- Stiffens the flat top hatch of a survey drone against suction in flight.
- The hatch is a 0.8 mm plastic sheet, 172 mm wide and 442 mm long. It is held along its front edge and by two magnets near its rear edge. Two stringers share the load, 48 mm to each side of the middle.
- Distances from the hatch's front edge: the hook's foot ends at 20 mm, and the frame's rear bar starts at 415 mm.
- To open, the hatch tilts up at the rear, slides 7 mm aft and lifts off.
- A bulkhead crosses 128 mm behind the front edge. Its notch for each stringer is 8 mm wide and reaches 13.5 mm below the hatch's inner face.
- Suction: 250 Pa over the whole hatch.
- Dry inside, but damp air gets in.
- Yearly need: 200.

Suction pulls on the hatch with 0.172 × 0.442 × 250 = 19 N, so each stringer carries 9.5 N. Over the 442 mm length that bends it with 9.5 × 442 / 8 = 525 N mm.

A strip of 2 mm plywood on edge, 12 mm high, has a section modulus of 48 mm³ and sees 11 MPa. It is laser-cut flat and varnished against damp. The height leaves 1.5 mm in the bulkhead's notch, and the thickness leaves 3 mm on each side.

The length is 385 mm. Set just behind the hook, the stringer ends about 10 mm ahead of the rear bar, so the hatch can slide its 7 mm. Both ends taper over 60 mm to a height of 4 mm, so the stiffness fades out and the bond is less likely to peel there.

The part in OpenSCAD (millimetres):

```openscad
// Hatch stringer. Bonded on edge behind the hook; it keeps the hatch flat against the suction of flight.
//
// Drawn upside down: the edge bonded to the hatch is y = 0, and y points down into the body. The front end is x = 0, 20.3 mm behind the hatch's front edge.

$fn = 96;

ply = 2;

// two under the top hatch, in line with the magnets
stringer_l = 385;
stringer_h = 12;
stringer_end = 4;
stringer_taper = 60;

module stringer() {
    linear_extrude(height = ply)
        polygon([
            [0, 0],
            [stringer_l, 0],
            [stringer_l, stringer_end],
            [stringer_l - stringer_taper, stringer_h],
            [stringer_taper, stringer_h],
            [0, stringer_end]
        ]);
}

stringer();
```
